- Top end of one telescoping leg of a short video tripod. It joins the leg's two upper tubes to the hinge under the crown.
- Datum: the hinge axis, leg hanging down; it swings out 69°.
- Tubes: 16 mm outside, 104 mm between centres, upper ends 16 mm below the axis. Their plane lies 6 mm inward of it.
- Hinge axle: steel, 8 mm across, 92 mm long, straight-knurled near one end, where this piece grips it. It must turn with this piece. Its ends run in bushes whose flanges leave 61.2 mm between them.
- Crown: a recess 64 mm wide with its ceiling 12.5 mm above the axis; beside it the crown's edge lies 8 mm down and 9 mm out, and screw heads 11.8 mm down.
- The sliding lock below comes up to 80 mm below the axis.
- Load: 430 N up the leg, and 1.4 N·m of hinge friction.
- Outdoors, in rain.
- 6,000 a year.

Two tube sockets, a hinge tongue and ribs in one piece, 6,000 times a year, suit injection moulding. PA6-GF30 is stiff and doesn't rust.

The tongue is 61 mm wide at its root and narrows slightly upward, so it turns between the flanges. Its 11.5 mm radius leaves 1 mm under the recess's ceiling. The shoulders beside it, 13 mm below the axis, pass the screws and the crown's edge with about 1 mm to spare.

The sockets are 33 mm deep. The tubes stand on their floors, so 430 N over two tube ends of 68 mm² is only about 3 MPa. The tubes are bonded, then a 3 mm hole is drilled through socket and tube from the inward face for a pin. It stops inside the outward wall, so the front stays whole.

The axle hole is 0.08 mm under size for a press fit. Everything else is cored from below to 3 mm walls, 4 mm at the tongue's sides, with ribs that run up into the tongue.

The model, in OpenSCAD:

```openscad
// Yoke. z is up the leg from the hinge axis; y is 0 in the tubes' plane, 6 mm inward of that axis, and -y is outward.

$fn = 96;

DRAFT = 0.5;
WALL = 3;
RIB = 2.4;
EDGE = 1;
TIGHT = 0.08;
AXLE_D = 8;
HINGE_OUT = 6;
TUBE_D = 16;
SOCKET_R = 11.5;
OUTER_X = 52;
GLUED_D = TUBE_D + 0.2;
SHOULDER = 13;
YOKE_END = 49;
YOKE_BOW = 21;
TONGUE_W = 61;
TONGUE_R = 11.5;
FACET_END = 28;
YOKE_RIBS = 21;
OUTER_TUBE = SHOULDER + WALL;
TUBE_PIN_D = 3;
TUBE_PIN_L = 20;
TUBE_PIN_IN = 8;    // from the socket's mouth
TUBE_PIN_PAST = 9;  // past the tube's axis
SIDES = [1, -1];
YOKE_PINS = [for (s = SIDES) [s * OUTER_X, 0, TUBE_PIN_IN - YOKE_END]];
ARC_STEPS = 36;     // in each large arc
EDGE_STEPS = 5;     // in the rounding of the shoulders
EPS = 0.01;

drilled = true;


// The outline of a block from x0 to x1, seen from the side, with draft: it narrows on the way up.
module drafted(x0, x1, start, end, angle = DRAFT) {
    lean = (end - start) * tan(angle);
    polygon([[x0, start], [x1, start], [x1 - lean, end], [x0 + lean, end]]);
}

// A drafted block from x0 to x1, right through the yoke from front to back.
module across(x0, x1, start, end, angle = DRAFT) {
    rotate([90, 0, 0])
        linear_extrude(height = 3 * YOKE_BOW, center = true)
            drafted(x0, x1, start, end, angle);
}

// The room on both sides of the tongue, from x outward and from start upward.
module beside_tongue(x, start) {
    for (side = [0, 1])
        mirror([side, 0, 0])
            across(x, x + 40, start, TONGUE_R + 2, -DRAFT);
}

// The room for a glued tube, from its floor at z = 0 downward.
module socket(depth) {
    translate([0, 0, -depth])
        cylinder(h = depth, r1 = GLUED_D / 2 + depth * tan(DRAFT), r2 = GLUED_D / 2);
}

// Drilled from the inward face through socket and tube together, once the tube is glued in.
module pin_hole() {
    radius = TUBE_PIN_D / 2;
    floor_y = -TUBE_PIN_PAST - 0.2;
    top = floor_y + TUBE_PIN_L + 5;
    rotate([-90, 0, 0])
        rotate_extrude($fn = 32)
            polygon([[0, floor_y - 0.3 * TUBE_PIN_D], [radius, floor_y], [radius, top], [0, top]]);
}

// The yoke's outline at height z, as a list of points.
function yoke_plan(inset, z) =
    let (
        rise = YOKE_BOW - SOCKET_R,
        radius = SOCKET_R - inset,
        turn = atan2(2 * rise * OUTER_X, pow(OUTER_X, 2) - pow(rise, 2)),  // where the bowed front runs into the round ends
        bow_r = (pow(OUTER_X, 2) + pow(rise, 2)) / (2 * rise),
        sweep = 180 - turn
    )
    concat(
        [for (i = [0:ARC_STEPS])
            let (a = turn * (2 * i / ARC_STEPS - 1))
            [(bow_r + radius) * sin(a), bow_r - rise - (bow_r + radius) * cos(a), z]],
        [for (i = [1:ARC_STEPS])
            let (a = turn - 90 + sweep * i / ARC_STEPS)
            [OUTER_X + radius * cos(a), radius * sin(a), z]],
        [for (i = [0:ARC_STEPS - 1])
            let (a = 90 + sweep * i / ARC_STEPS)
            [-OUTER_X + radius * cos(a), radius * sin(a), z]]
    );

// How far draft has moved the wall in at height z.
function draft_inset(z) = (z + YOKE_END) * tan(DRAFT);

// A solid through outlines with equal numbers of points, from the lowest to the highest.
module loft(outlines) {
    n = len(outlines[0]);
    last = len(outlines) - 1;
    polyhedron(
        points = [for (outline = outlines) each outline],
        faces = concat(
            [[for (i = [0:n - 1]) i]],
            [[for (i = [n - 1:-1:0]) last * n + i]],
            [for (j = [0:last - 1], i = [0:n - 1])
                [j * n + i, (j + 1) * n + i, (j + 1) * n + (i + 1) % n]],
            [for (j = [0:last - 1], i = [0:n - 1])
                [j * n + i, (j + 1) * n + (i + 1) % n, j * n + (i + 1) % n]]
        )
    );
}

// The yoke from the side: round about the axle, with a facet that runs out into the bowed front.
module yoke_knuckle(inset = 0) {
    radius = TONGUE_R - inset;
    slope = (YOKE_BOW - HINGE_OUT - TONGUE_R) / FACET_END;
    foot = YOKE_END + 1;
    translate([0, -HINGE_OUT, 0])
        rotate([90, 0, 90])
            linear_extrude(height = 4 * OUTER_X, center = true)
                polygon(concat(
                    [for (i = [0:ARC_STEPS])
                        let (a = 180 * i / ARC_STEPS)
                        [radius * cos(a), radius * sin(a)]],
                    [
                        [-radius - slope * foot, -foot],
                        [YOKE_BOW, -foot],
                        [YOKE_BOW, -SHOULDER - inset],
                        [radius + 1, -SHOULDER - inset]
                    ]
                ));
}

// The outline at one step of the shoulders' rounding, from the wall (0) to the top (EDGE_STEPS).
function rounding(step) =
    let (
        a = DRAFT + (90 - DRAFT) * step / EDGE_STEPS,
        z = -SHOULDER - EDGE,
        inset = draft_inset(z) + EDGE / cos(DRAFT)
    )
    yoke_plan(inset - EDGE * cos(a), z + EDGE * sin(a));

// The yoke up to its shoulders, with their edge rounded.
module shoulders() {
    loft(concat(
        [yoke_plan(0, -YOKE_END)],
        [for (step = [0:EDGE_STEPS]) rounding(step)]
    ));
}

// The tongue, which rises from the start of the rounding and stays clear of the ledge behind it.
module tongue() {
    root = 2 * EDGE;
    x = TONGUE_W / 2 + root * tan(DRAFT);
    top = TONGUE_R + 1;
    intersection() {
        loft([rounding(0), yoke_plan(draft_inset(top), top)]);
        translate([0, TONGUE_R - HINGE_OUT + 2 - 1.5 * YOKE_BOW, 0])
            across(-x, x, -SHOULDER - root, TONGUE_R + 2);
    }
}

module yoke_body() {
    intersection() {
        union() {
            shoulders();
            tongue();
        }
        yoke_knuckle();
    }
}

// ribbed pockets, which reach up into the tongue
module pockets() {
    half = (RIB - 0.4) / 2;
    mouth = -YOKE_END - EPS;
    rib_start = mouth - EPS;
    difference() {
        intersection() {
            loft([
                yoke_plan(WALL + draft_inset(mouth), mouth),
                yoke_plan(WALL + draft_inset(TONGUE_R), TONGUE_R)
            ]);
            across(-OUTER_X + 7, OUTER_X - 7, rib_start, TONGUE_R + 1);
            yoke_knuckle(WALL);
        }
        for (s = SIDES)
            translate([s * OUTER_X, 0, rib_start])
                cylinder(
                    h = TONGUE_R - rib_start,
                    r1 = SOCKET_R,
                    r2 = SOCKET_R + (TONGUE_R - rib_start) * tan(DRAFT)
                );
        for (x = [-YOKE_RIBS, 0, YOKE_RIBS])
            across(x - half, x + half, rib_start, TONGUE_R, -DRAFT);
        for (x = [-OUTER_X, YOKE_RIBS])
            translate([x, 0, 0])
                rotate([90, 0, 90])
                    linear_extrude(height = OUTER_X - YOKE_RIBS)
                        drafted(-3 - half, -3 + half, rib_start, TONGUE_R, -DRAFT);
        beside_tongue(TONGUE_W / 2 - 4, -SHOULDER - WALL);
    }
}

module yoke() {
    difference() {
        yoke_body();
        pockets();

        for (s = SIDES)
            translate([s * OUTER_X, 0, -OUTER_TUBE])
                socket(YOKE_END - OUTER_TUBE + EPS);

        translate([0, -HINGE_OUT, 0])
            rotate([0, 90, 0])
                cylinder(h = TONGUE_W + 2, d = AXLE_D - TIGHT, center = true, $fn = 48);

        if (drilled)
            for (at = YOKE_PINS)
                translate(at)
                    pin_hole();
    }
}

yoke();
```
